This box holds the crossed shafts of a worm reducer, carries its motor and keeps hot oil in; 4,000 are needed yearly, and worm thrust reaches 4,500 N and chain pull 4,670 N at x 85. Millimetres run from the base below the crossing: x along the output shaft (z 55.5), y along the worm (z 106.3). It mates with the motor at y -118 (spigot 114.3, four 3/8 in bolts on 149.2); 62 worm bearing cups backed at y -80 and 64.5, the latter by shim and circlip, then an end cap; a 56 seal carrier seated at y -88; a 55 cup, shimmed from x 42; a 38.1 seal ending at x 59.5; an 82.2 wheel entered from -x; a cover at x -48 (spigot 86, M6 on a 75 square); 3/8-16 frame bolts, 73 x 114.3, above and below; two R1/8 plugs; and nameplate pins 52 apart.

Motor, worm and output shaft must stay aligned under load, so one iron sand casting carries all three. It parts at x = 0, through the worm's axis, and the box's ends fall away from there by 3°.

The worm's cups share one straight 62 mm bore, cut from the rear up to a shoulder at y -80. A circlip groove near its mouth holds the rear cup's shims. The seal carrier's 56 mm seat continues the same bore line.

The 86 mm cover opening passes the wheel with 1.9 mm to spare all round. Side walls are 8 mm, but the cover's wall is 19 mm thick, because its blind M6 holes are drilled 13.5 mm deep. The frame bolts' holes are 20 mm deep, so 28 mm posts stand inside the corners and keep them closed to the oil. Behind the flange, four flutes in the neck clear the motor bolts' heads.

The part in build123d (millimetres):

```python
"""Housing."""

import math
from collections import namedtuple
from functools import cache
from build123d import *

CENTRES, OUTPUT_Z = 50.8, 55.5
WORM_Z = OUTPUT_Z + CENTRES
WORM_AXIS = Plane((0, 0, WORM_Z), x_dir=(1, 0, 0), z_dir=(0, 1, 0))
OUTPUT_AXIS = Plane((0, 0, OUTPUT_Z), x_dir=(0, 0, 1), z_dir=(1, 0, 0))
CHAMFER, LEAD_IN, LEAD_IN_ANGLE = 0.5, 1, 30
WHEEL_D = 82.2
WIDTH, LENGTH, HEIGHT = 94, 142, 160
CORNER_R, BLEND_R, END_DRAFT = 13, 5, 3
BOSS_W, BOSS_R, BOSS_X, BOSS_DRAFT = 60, 9, 60, 8
REAR_D, REAR_Y, REAR_DRAFT, REAR_R = 75, 75, 20, 2
SEAM_W = 0.8
MOUNT_X, MOUNT_Y = 73, 114.3  # top pattern; the same underneath
MOUNT_D = 9.525
MOUNT_DRILL = 7.95
MOUNT_DEPTH, MOUNT_DRILLED = 15, 20
WALL, END_WALL, ROOM_R, WHEEL_ROOM = 8, 9, 3, 4
POST, POST_H = 23, 28
PAD_L, PAD_H, PAD_T = 72, 24, 5
FRAME_X, FRAME_Z, REAR_INNER_Y = -29, 106, 41
FACE_Y, FLANGE_D, FLANGE_T, FLANGE_DRAFT = -118, 165, 13, 2
RECESS_D, RECESS_DEPTH, BOLT_CIRCLE, FLANGE_HOLE = 114.3, 4.8, 149.2, 10.3
RECESS_Y = FACE_Y + RECESS_DEPTH
LUG_R, LUG_W, LUG_RAMP, LUG_T = 84, 13, 30, 9.5
NECK_H, NECK_END_Y, NECK_BLEND = 97, -54, 7  # the neck is square, and as wide as the box
FLUTE_AT, FLUTE_OPEN, FLUTE_R = (56, 48), 100, 10  # bolt flutes: apex from the axis at the lug and at the box
BELL_D, BELL_W, BELL_R, BELL_FLARE = 108, 81, 22, 7
BELL_FLOOR_Y, HUB_D, HUB_Y = -89.5, 74, -88
Taper = namedtuple("Taper", "bore outside width cup_w rollers roller_d angle lean")
WORM_BEARING = Taper(35, 62, 18, 14, 22, 6.3, 16.83, 14.92)  # 32007
OUTPUT_BEARING = Taper(30, 55, 17, 13, 19, 5.9, 16, 14.07)  # 32006
WORM_BORE, CUP_D, TAPER_T, CUP_W = WORM_BEARING.outside, OUTPUT_BEARING.outside, OUTPUT_BEARING.width, OUTPUT_BEARING.cup_w
SHIM_T = 1
OUTPUT_SEAL = (25.4, 38.1, 6.35)
SEAL_SUNK = 0.5
CARRIER_SEAT = 56
SEAL_FLOOR_X, SEAL_SHOULDER_D = BOSS_X - SEAL_SUNK - OUTPUT_SEAL[2], 34
END_CAP_W = 7
BORE_GROOVE_D = 65
BORE_GROOVE_W = 2.15
FRONT_CUP_Y, CLIP_BACK_Y = -80, REAR_Y - SEAL_SUNK - END_CAP_W
CONE_X = 24
CUP_RELIEF_D, CUP_RELIEF = 48, 2
CUP_X = CONE_X + TAPER_T
CUP_FLOOR_X = CONE_X + TAPER_T + SHIM_T
SEAT_X = -48
COVER_W = 96
COVER_R = 9
BOLT_PITCH = 75
SEAT_AT = Plane((SEAT_X, 0, OUTPUT_Z), x_dir=(0, 0, 1), z_dir=(-1, 0, 0)).location
BOLT_D = 6
BOLT_DRILL, BOLT_TAPPED, BOLT_DRILLED = 5, 11.5, 13.5
REGISTER_D = 86
REGISTER_END = FRAME_X + ROOM_R + 1
ORING_LEAD_IN = 2
PLUG_D = 9.728
PORT_L = 20
LEVEL_Y, LEVEL_Z, DRAIN_X, DRAIN_Z = -56, 87, -17, 13.5
DRAIN_Y = -LENGTH / 2 - DRAIN_X * math.tan(math.radians(END_DRAFT))
PLUGS_AT = [Plane((-WIDTH / 2, LEVEL_Y, LEVEL_Z), z_dir=(-1, 0, 0)).location, Plane((DRAIN_X, DRAIN_Y, DRAIN_Z), z_dir=(0, -1, 0)).location]
PLATE_Z = 130.5
PIN_PITCH = 52
PIN_D = 2.5
PIN_DRILLED = 6
PLATE_AT = Plane.YZ.offset(WIDTH / 2).location * Pos(0, PLATE_Z)


def slope(degrees):
    return math.tan(math.radians(degrees))


def mouth(d, z, way=1, edge=CHAMFER, angle=45):
    """The chamfered mouth of a bore at z, which runs on along way."""
    return [(d + 2 * edge * slope(angle), z), (d, z + way * edge)][::way]


def square(pitch_u, pitch_v):
    return [(u * pitch_u / 2, v * pitch_v / 2) for u, v in ((1, 1), (-1, 1), (-1, -1), (1, -1))]


def drafted_half(length, radius):
    """Half of a section as wide as the box, whose two ends fall away from the parting at x = 0."""
    end = length / 2 - WIDTH / 2 * slope(END_DRAFT)
    with BuildSketch() as half:
        Polygon((0, length / 2), (0, -length / 2), (WIDTH / 2, -end), (WIDTH / 2, end), align=None)
        fillet(half.vertices().group_by(Axis.X)[-1], radius)
    return half.sketch


def turned(profile):
    """A body of revolution about z, from its corners."""
    with BuildPart() as body:
        with BuildSketch(Plane.XZ) as section:
            Polygon(*[(d / 2, z) for d, z, *_ in profile], align=None)
            for d, z, radius in (corner for corner in profile if len(corner) == 3):
                fillet(section.vertices().sort_by_distance((d / 2, z))[0], radius)
        revolve(axis=Axis.Z)
    return body.part


def blind_hole(drill_d, drilled, thread_d=0, tapped=0):
    """A hole down from z = 0 that ends in the drill's point, with its thread if it has one."""
    top = [(thread_d, 0), (thread_d, -tapped), (drill_d, -tapped)] if thread_d else [(drill_d, 0)]
    return turned([(0, 0), *top, (drill_d, -drilled), (0, -drilled - drill_d / 2 * slope(20))])


def outside_corners(part):
    """The sharp edges that stand out of a body; on a core, they mould the casting's inside corners."""
    normals = {}
    for face in part.faces():
        for edge in face.edges():
            normals.setdefault(edge, []).append(face.normal_at(edge @ 0.5))
    return [edge for edge, (a, *b) in normals.items() if b and a.dot(b[0]) < 0.98 and not part.is_inside(edge @ 0.5 + (a - b[0]) * 0.1)]


def flute():
    """Room for the head of one motor bolt, behind the flange."""
    with BuildPart() as room:
        for apex, y in zip(FLUTE_AT, (FACE_Y + LUG_T, NECK_END_Y + 1)):
            with BuildSketch(WORM_AXIS.offset(y).rotated((0, 45, 0))) as vee:
                Polygon((apex, 0), *[(apex + 40, side * 40 * slope(FLUTE_OPEN / 2)) for side in (-1, 1)], align=None)
                fillet(vee.vertices().sort_by(Axis.X)[0], FLUTE_R)
        loft()
        fillet(room.faces().sort_by(Axis.Y)[0].edges().sort_by(SortBy.LENGTH)[:-1], 3)
    return room.part.rotate(Axis((BOLT_CIRCLE / math.sqrt(8), FACE_Y + LUG_T, 0), (0, 0, 1)), -1)  # the bolt's seat has draft too


@cache
def housing_outside():
    with BuildPart() as body:
        # one side of the parting: flange with its lugs, fluted neck, box
        with BuildSketch(WORM_AXIS.offset(FACE_Y)):
            Circle(FLANGE_D / 2)
            with PolarLocations(LUG_R - 2, 4, start_angle=45):
                Trapezoid(LUG_W + 8 / slope(LUG_RAMP), 4, LUG_RAMP, rotation=-90)
        extrude(amount=FLANGE_T)
        with BuildSketch():
            Polygon((0, FACE_Y), (LUG_R, FACE_Y), (LUG_R, FACE_Y + FLANGE_T - LUG_R * slope(FLANGE_DRAFT)), (0, FACE_Y + FLANGE_T), align=None)
        extrude(amount=2 * WORM_Z, mode=Mode.INTERSECT)
        with BuildSketch(WORM_AXIS.offset(FACE_Y)):
            add(drafted_half(NECK_H, CORNER_R - 1))
        extrude(amount=NECK_END_Y - FACE_Y)
        fillet([e for e in body.edges(Select.NEW) if e.center().X > 1 and e.center().Y > FACE_Y + 1], NECK_BLEND)
        add([flute(), flute().mirror(Plane.XY.offset(WORM_Z))], mode=Mode.SUBTRACT)
        with BuildSketch():
            add(drafted_half(LENGTH, CORNER_R))
        extrude(amount=HEIGHT)
        fillet(body.edges(Select.NEW), BLEND_R - 1)
        # round boss at the worm's far end
        with BuildSketch(Plane.YZ):
            with Locations((REAR_Y, WORM_Z)):
                Polygon((0, 0), (0, REAR_D / 2), (-20, REAR_D / 2 + 20 * slope(REAR_DRAFT)), (-20, 0), align=None)
        revolve(axis=Axis((0, 0, WORM_Z), (0, 1, 0)), revolution_arc=180)
        fillet([e for e in body.edges(Select.NEW) if e.center().X > 1], BLEND_R - 1)
        mirror(about=Plane.YZ)
        fillet(body.faces().filter_by(Axis.Y).sort_by(Axis.Y)[-1].edges(), REAR_R)
        # the parting's seam, up both ends of the box and the back of the flange
        for y, low, high in ((LENGTH / 2, 0, HEIGHT), (-LENGTH / 2, 0, HEIGHT), (FACE_Y + FLANGE_T, WORM_Z - FLANGE_D / 2 + 1, WORM_Z + FLANGE_D / 2 - 1)):
            with BuildSketch(Plane((0, y, low))):
                RegularPolygon(SEAM_W / 2, 4)
            extrude(amount=high - low)
        # square boss round the output seal
        with BuildSketch(OUTPUT_AXIS.offset(WIDTH / 2)):
            RectangleRounded(BOSS_W, BOSS_W, BOSS_R)
        extrude(amount=BOSS_X - WIDTH / 2, taper=BOSS_DRAFT)
        fillet(body.faces().filter_by(Axis.X).sort_by(Axis.X)[-2].inner_wires()[0].edges(), BLEND_R)
        fillet(body.faces().filter_by(Axis.X).sort_by(Axis.X)[-1].edges(), BLEND_R / 2)
        # raised seat of the cover
        with BuildSketch(OUTPUT_AXIS.offset(SEAT_X)):
            RectangleRounded(COVER_W + 1, COVER_W + 1, COVER_R)
        extrude(amount=-SEAT_X - WIDTH / 2, taper=-45)
    return body.part


@cache
def gear_room():
    """The cored room inside the box"""
    half_w, half_l = WIDTH / 2 - WALL, LENGTH / 2 - END_WALL
    with BuildPart() as room:
        with Locations((0, 0, HEIGHT / 2)):
            Box(2 * half_w, 2 * half_l, HEIGHT - 2 * WALL)
        with Locations((0, REAR_INNER_Y, WORM_Z - WORM_BORE / 2 - WALL)):  # block of the rear bearing
            Box(WIDTH, LENGTH, HEIGHT, align=(Align.CENTER, Align.MIN, Align.MIN), mode=Mode.SUBTRACT)
        with BuildSketch(OUTPUT_AXIS):  # room round the wheel
            Circle(WHEEL_D / 2 + WHEEL_ROOM)
        extrude(amount=half_w, both=True)
        for z, way in ((0, 1), (HEIGHT, -1)):  # posts of the mounting holes
            with BuildSketch(Plane.XY.offset(z)):
                with Locations(*square(MOUNT_X + POST / 2, MOUNT_Y + POST / 2)):
                    RectangleRounded(1.5 * POST, 1.5 * POST, POST / 2)
            extrude(amount=way * POST_H, mode=Mode.SUBTRACT)
        with Locations((FRAME_X, 0, FRAME_Z)):  # thick wall that takes the cover's bolts
            Box(WIDTH, LENGTH, HEIGHT, align=(Align.MAX, Align.CENTER, Align.MAX), mode=Mode.SUBTRACT)
        with BuildSketch(Plane.YZ.offset(half_w)):  # pad behind the nameplate
            with Locations((0, PLATE_Z)):
                SlotOverall(PAD_L, PAD_H)
        extrude(amount=-PAD_T, taper=30, mode=Mode.SUBTRACT)
        with BuildSketch(OUTPUT_AXIS.offset(half_w)):  # boss of the near cup
            Circle(CUP_D / 2 + WALL)
        extrude(amount=CUP_X - CUP_W - half_w, taper=10, mode=Mode.SUBTRACT)
        fillet(outside_corners(room.part), ROOM_R)
        with BuildSketch(WORM_AXIS.offset(-half_l)):  # way for the boring bar
            Circle(WORM_BORE / 2 + 1)
        extrude(amount=half_l + REAR_INNER_Y)
    return room.part


def bell_room():
    """The cored hollow of the bell: round at the mouth, square further in."""
    with BuildPart() as room:
        with BuildSketch(WORM_AXIS.offset(FACE_Y)):
            RectangleRounded(BELL_W, BELL_W, BELL_R)
        extrude(amount=BELL_FLOOR_Y - FACE_Y)
        fillet(room.faces().sort_by(Axis.Y)[-1].edges(), 3)
        add(WORM_AXIS * turned([(0, FACE_Y), (BELL_D, FACE_Y), (BELL_D, RECESS_Y + 0.5), (BELL_W - 6, RECESS_Y + BELL_FLARE), (0, RECESS_Y + BELL_FLARE)]))
        fillet([e for e in room.edges(Select.NEW) if e.center().Y > RECESS_Y], BLEND_R)
        fillet(room.edges().filter_by_position(Axis.Y, RECESS_Y, RECESS_Y + 1).filter_by(GeomType.CIRCLE), 2)
    return room.part


with BuildPart() as housing:
    add(housing_outside())
    add([gear_room(), bell_room()], mode=Mode.SUBTRACT)
    # motor recess, spot face and seat of the seal carrier, and one bore for both worm cups and the end cap
    groove = [(WORM_BORE, CLIP_BACK_Y - BORE_GROOVE_W), (BORE_GROOVE_D, CLIP_BACK_Y - BORE_GROOVE_W), (BORE_GROOVE_D, CLIP_BACK_Y), (WORM_BORE, CLIP_BACK_Y)]
    add(WORM_AXIS * turned([(0, FACE_Y), *mouth(RECESS_D, FACE_Y), (RECESS_D, RECESS_Y), (HUB_D, RECESS_Y), (HUB_D, HUB_Y), *mouth(CARRIER_SEAT, HUB_Y), (CARRIER_SEAT, FRONT_CUP_Y),
                            (WORM_BORE, FRONT_CUP_Y), *groove, *mouth(WORM_BORE, REAR_Y, -1, LEAD_IN, LEAD_IN_ANGLE), (0, REAR_Y)]), mode=Mode.SUBTRACT)
    with BuildSketch(WORM_AXIS.offset(FACE_Y)):
        with PolarLocations(BOLT_CIRCLE / 2, 4, start_angle=45):
            Circle(FLANGE_HOLE / 2)
    extrude(amount=FLANGE_T, mode=Mode.SUBTRACT)
    # cover register, cup seat and seal bore
    add(OUTPUT_AXIS * turned([(0, SEAT_X), *mouth(REGISTER_D, SEAT_X, 1, ORING_LEAD_IN, LEAD_IN_ANGLE), (REGISTER_D, REGISTER_END), (0, REGISTER_END)]), mode=Mode.SUBTRACT)
    add(OUTPUT_AXIS * turned([(0, CUP_X - CUP_W), *mouth(CUP_D, CUP_X - CUP_W), (CUP_D, CUP_FLOOR_X), (CUP_RELIEF_D, CUP_FLOOR_X),
                              (CUP_RELIEF_D, CUP_FLOOR_X + CUP_RELIEF), (SEAL_SHOULDER_D, CUP_FLOOR_X + CUP_RELIEF), (SEAL_SHOULDER_D, SEAL_FLOOR_X),
                              (OUTPUT_SEAL[1], SEAL_FLOOR_X), *mouth(OUTPUT_SEAL[1], BOSS_X, -1, LEAD_IN, LEAD_IN_ANGLE), (0, BOSS_X)]), mode=Mode.SUBTRACT)
    with Locations(Plane.XY.offset(HEIGHT), Plane.XY.reverse()):
        with Locations(*square(MOUNT_X, MOUNT_Y)):
            add(blind_hole(MOUNT_DRILL, MOUNT_DRILLED, MOUNT_D, MOUNT_DEPTH), mode=Mode.SUBTRACT)
    with Locations(SEAT_AT):
        with Locations(*square(BOLT_PITCH, BOLT_PITCH)):
            add(blind_hole(BOLT_DRILL, BOLT_DRILLED, BOLT_D, BOLT_TAPPED), mode=Mode.SUBTRACT)
    with Locations(PLATE_AT):
        with GridLocations(PIN_PITCH, 0, 2, 1):
            add(blind_hole(PIN_D, PIN_DRILLED), mode=Mode.SUBTRACT)
    with Locations(*PLUGS_AT):  # level and drain ports
        Cylinder(PLUG_D / 2, 2 * PORT_L, mode=Mode.SUBTRACT)

result = housing.part
```
